A robot's elbow reducer is driven by a belt pulley on a short shaft. One cap per robot, 1,200 a year, closes the reducer and holds the shaft's outer bearing. Heights are from the reducer's outer face.

- Reducer: 93 mm across, 56 mm spigot 2 mm high, six M5 screws on 82 mm.
- It sits in a 94 mm bore of the arm.
- Ball bearing 12 x 24 x 6, starting at 2.5 mm; the shaft needs 0.2 mm of end float.
- Shaft seal 12 x 19 x 3 outside the bearing.
- The pulley's near face is at 13.5 mm.
- Belt pull 160 N at 18.5 mm. The shaft's other bearing is centred 26.5 mm below the face.
- Up to 4,300 rpm; the reducer's grease must stay in.

The belt hangs 13 mm outside this bearing, and the bearings are 32 mm apart, so the cap carries 160 × 45 / 32 = 225 N. That is light work for aluminium; what matters is that the bearing runs true to the reducer. I turn the cap from 6061-T6 and bore the 56 mm pilot and the 24 mm bearing seat in one chucking.

The bearing seat is 6.2 mm long for a 6 mm bearing, which gives the end float. The seal sits directly outside it. The whole cap ends at 12.8 mm, 0.7 mm short of the pulley.

The flange is 92 mm across and 4 mm thick, with six clearance holes. Inside the bolt circle its face has a groove 2 mm wide and 1.2 mm deep. A 1.5 mm O-ring is squeezed there by 0.3 mm, a fifth of its thickness. Outside, the cap steps down to 64 and then 34 mm, which leaves the screw heads free.

The part in build123d (millimetres):

```python
"""J3 (elbow) input cap. The reducer's outer face is at z = 10 (CUP_FLANGE), and z points out toward the pulley."""

import math
from collections import namedtuple
from build123d import *

AXIS = (0, 0)
SIDES = {"-Y": Plane.XZ, "+Y": Plane((0, 0, 0), (-1, 0, 0), (0, 1, 0)), "+Z": Plane.XY, "-Z": Plane((0, 0, 0), (-1, 0, 0), (0, 0, -1)),
         "+X": Plane.YZ, "-X": Plane((0, 0, 0), (0, -1, 0), (-1, 0, 0))}


def seen(side, spot):
    return (-spot[0] if side in ("+Y", "-Z", "-X") else spot[0], spot[1])


def seat(side, spot, level):
    """A place on a side, its z pointing outward."""
    return SIDES[side].location * Pos(*seen(side, spot), level)


def polar(at, radius, angle):
    return (at[0] + radius * math.cos(math.radians(angle)), at[1] + radius * math.sin(math.radians(angle)))


def circle_of(at, pcd, count, first=0.5):
    """A bolt circle; its first hole lies so many pitches from the first axis."""
    return [polar(at, pcd / 2, 360 * (k + first) / count) for k in range(count)]


LEAD_IN = 0.5
FLOAT = 0.2
PITCH = {3: 0.5, 4: 0.7, 5: 0.8, 6: 1, 8: 1.25, 16: 1.5}
CLEAR = {3: 3.4, 4: 4.5, 5: 5.5, 6: 6.6, 8: 9}
Cup = namedtuple("Cup", "size flange body reach hub spigot fixed output grams")
CUP_20 = Cup(20, 93, 72, 28, 58, 56, (82, 6, 5), (32, 8, 6), 980)
CUP_FLANGE = 10
CUP_CAP = 14
CUP_BEARING = 12.5
BEARINGS = {"688": (8, 16, 5), "6901": (12, 24, 6), "6702": (15, 21, 4), "6804": (20, 32, 7), "6810": (50, 65, 7), "RAU5005": (50, 61, 5)}


def turned(section):
    """A half section of (radius, z), revolved."""
    with BuildPart() as piece:
        with BuildSketch(Plane.XZ):
            Polygon(*section, align=None)
        revolve(axis=Axis.Z)
    return piece.part


def steps(rows, bore=False):
    """One side of a half section, z rising, from rows of (diameter, from, to, chamfer at from, chamfer at to)."""
    points, out = [], 1 if bore else -1
    for d, z0, z1, *edges in rows:
        a, b = edges or (0, 0)
        points += [(d / 2 + out * a, z0)] * (a > 0) + [(d / 2, z0 + a), (d / 2, z1 - b)] + [(d / 2 + out * b, z1)] * (b > 0)
    return points


def section_of(outside, inside=None):
    return steps(outside) + steps(inside or [(0, outside[0][1], outside[-1][2])], True)[::-1]


class Groove(namedtuple("Groove", "at r width start arc top depth")):
    def shapes(self, side):
        with BuildPart() as groove:
            with BuildSketch(SIDES[side].offset(self.top - self.depth)):
                if self.arc < 360:
                    SlotArc(Edge.make_three_point_arc(*[seen(side, polar(self.at, self.r, self.start + self.arc * k / 2)) for k in range(3)]), self.width)
                else:
                    with Locations(seen(side, self.at)):
                        Circle(self.r + self.width / 2)
                        Circle(self.r - self.width / 2, mode=Mode.SUBTRACT)
            extrude(amount=self.depth + 0.1, dir=SIDES[side].z_dir)
        return [groove.part]


class Holes(namedtuple("Holes", "spots d top depth kind covered", defaults=("drill", True))):
    """Holes of one size: drill, flat (a counterbore or spot face), ream, pin (reamed to its floor) or tap. The depth is that of the full size. covered: no hand meets their mouths."""

    def pilot(self):
        """Diameter and full depth of the drill."""
        if self.kind == "tap":
            return round(self.d - PITCH[self.d], 1), self.depth + 2 * PITCH[self.d]
        return (round(self.d - 0.2, 1), self.depth + 1) if self.kind == "ream" else (self.d, self.depth)

    def shape(self):
        (d, deep), r = self.pilot(), self.d / 2
        point = 0 if self.kind in ("flat", "pin") else d / 2 * math.tan(math.radians(20))
        return turned([(0, -deep - point), *[(d / 2, -deep), (d / 2, -self.depth)] * (d < self.d), (r, -self.depth), (r, 0.5), (0, 0.5)])

    def shapes(self, side):
        hole = self.shape()
        return [hole.moved(seat(side, spot, self.top)) for spot in self.spots]


def cleared(at, ring, top, depth):
    return Holes(circle_of(at, *ring[:2]), CLEAR[ring[2]], top, depth + 0.5)


def machine(cuts, jig=()):
    """Takes the features of each side, and the holes that are drilled in a jig, from the part being built."""
    tools = [shape for side, features in cuts.items() for feature in features for shape in feature.shapes(side)]
    if tools or jig:
        add(tools + [holes.shape().moved(place) for place, holes in jig], mode=Mode.SUBTRACT)


Round = namedtuple("Round", "outside inside cuts jig", defaults=(None, {}, ()))
CORD = 1.5
CORD_GROOVE = 1.2
CUP_SEAL = (12, 19, 3)
CUP_SEAL_SEAT = CUP_BEARING + BEARINGS["6901"][2] + 2 * FLOAT + CUP_SEAL[2]


def o_ring_bore(cup):
    return cup.spigot + 8


def o_ring_groove(bore, level):
    return Groove(AXIS, (bore + CORD) / 2, 2, 0, 360, level, CORD_GROOVE)


def input_cap_sizes(cup):
    _, outside, wide = BEARINGS["6901"]
    lip = CUP_BEARING + wide + FLOAT
    top = CUP_SEAL_SEAT + 0.9
    return Round([(cup.flange - 1, CUP_FLANGE, CUP_CAP, 0.3, 0.3), (cup.spigot + 8, CUP_CAP, lip - 2, 0, 1), (outside + 10, lip - 2, top, 0, 0.5)],
                 [(cup.spigot, CUP_FLANGE, CUP_BEARING, LEAD_IN, 0), (outside, CUP_BEARING, lip, 0.3, 0), (CUP_SEAL[1], lip, CUP_SEAL_SEAT, 0.3, 0), (CUP_SEAL[0] + 2, CUP_SEAL_SEAT, top)],
                 {"-Z": [cleared(AXIS, cup.fixed, -CUP_FLANGE, CUP_CAP - CUP_FLANGE), o_ring_groove(o_ring_bore(cup), -CUP_FLANGE)]})


def point(place, *at):
    return [round(v, 4) for v in (place * Pos(*at or (0, 0, 0))).position]


sizes = input_cap_sizes(CUP_20)

with BuildPart() as piece:
    with BuildSketch(Plane.XZ):
        Polygon(*section_of(sizes.outside, sizes.inside), align=None)
    revolve(axis=Axis.Z)
    machine(sizes.cuts, sizes.jig)

result = piece.part
```
